Inside each acoustic release, electronics and battery are stacked on a column of spacers. We want one design of shelf for two levels: below the battery pack, and above it under the circuit board.

Datum: the housing's axis.

- Housing bore: 126 mm. It slides over the finished stack and closes in by about 0.2 mm on the radius at depth.
- Spacers: three, M5, 8 mm across flats, on a 42 mm radius at 63°, 183° and 303°.
- Battery pack: 74 mm in diameter, 0.95 kg, between the spacers.
- Board: 72 × 60 mm, centred, with holes at (±31, ±25), held 8 mm above the shelf's top face by standoffs 12 mm long, sheet included. It must come out without disturbing the stack.
- Wires pass at three places. Stock grommets fit a 10 mm hole in 4 mm sheet.

Dry air, shocks of deck handling. 24 a year.

Both levels need the same spacer pattern, so one disc carries every hole and the lower copy leaves the board's holes empty.

It is 122 mm across, 2 mm clear of the bore all round. That covers the housing's shrinkage at depth and lets the tube slide over without catching. The grommets ask for 4 mm sheet, which is ample for a pack under 1 kg. Aluminium 6061-T6 is light, cuts cleanly by laser and needs no protection in dry air.

- Three 5.5 mm holes for the spacers' M5 threads.
- Three 10 mm wire holes on a 43 mm radius, midway between the spacers.
- Four 4.2 mm holes, drilled in a jig after cutting, for self-clinching standoffs. These stay in the disc, so the board comes off with four small screws and the stack remains tight.

The part in CadQuery (millimetres):

```python
"""Chassis disc."""

import math
import cadquery as cq

DISC_T = 4
STANDOFF_D = 4.2
BOARD_INSET = 5
WAY_D = 10
CHASSIS_D = 122
CHASSIS_SPACER_R = 42
CHASSIS_WAY_R = 43
CHASSIS_ANGLE = 63
SMALL_BOARD = (72, 60)
CLEAR = {2: 2.4, 3: 3.4, 5: 5.5, 6: 6.6, 8: 9, 12: 13}


def polar(r, angle):
    return r * math.cos(math.radians(angle)), r * math.sin(math.radians(angle))


def circle_of(r, count, first=0):
    return [polar(r, first + 360 * k / count) for k in range(count)]


def board_holes(size):
    return [(x * (size[0] / 2 - BOARD_INSET), y * (size[1] / 2 - BOARD_INSET)) for x in (-1, 1) for y in (-1, 1)]


RELEASE_SPACERS, RELEASE_WAYS = circle_of(CHASSIS_SPACER_R, 3, CHASSIS_ANGLE), circle_of(CHASSIS_WAY_R, 3, CHASSIS_ANGLE + 60)

result = (
    cq.Workplane("XY")
    .circle(CHASSIS_D / 2)
    .extrude(DISC_T)
    .faces(">Z")
    .workplane(origin=(0, 0, DISC_T))
    .pushPoints(RELEASE_SPACERS)
    .hole(CLEAR[5])
    .pushPoints(RELEASE_WAYS)
    .hole(WAY_D)
    .pushPoints(board_holes(SMALL_BOARD))
    .hole(STANDOFF_D)
)
```
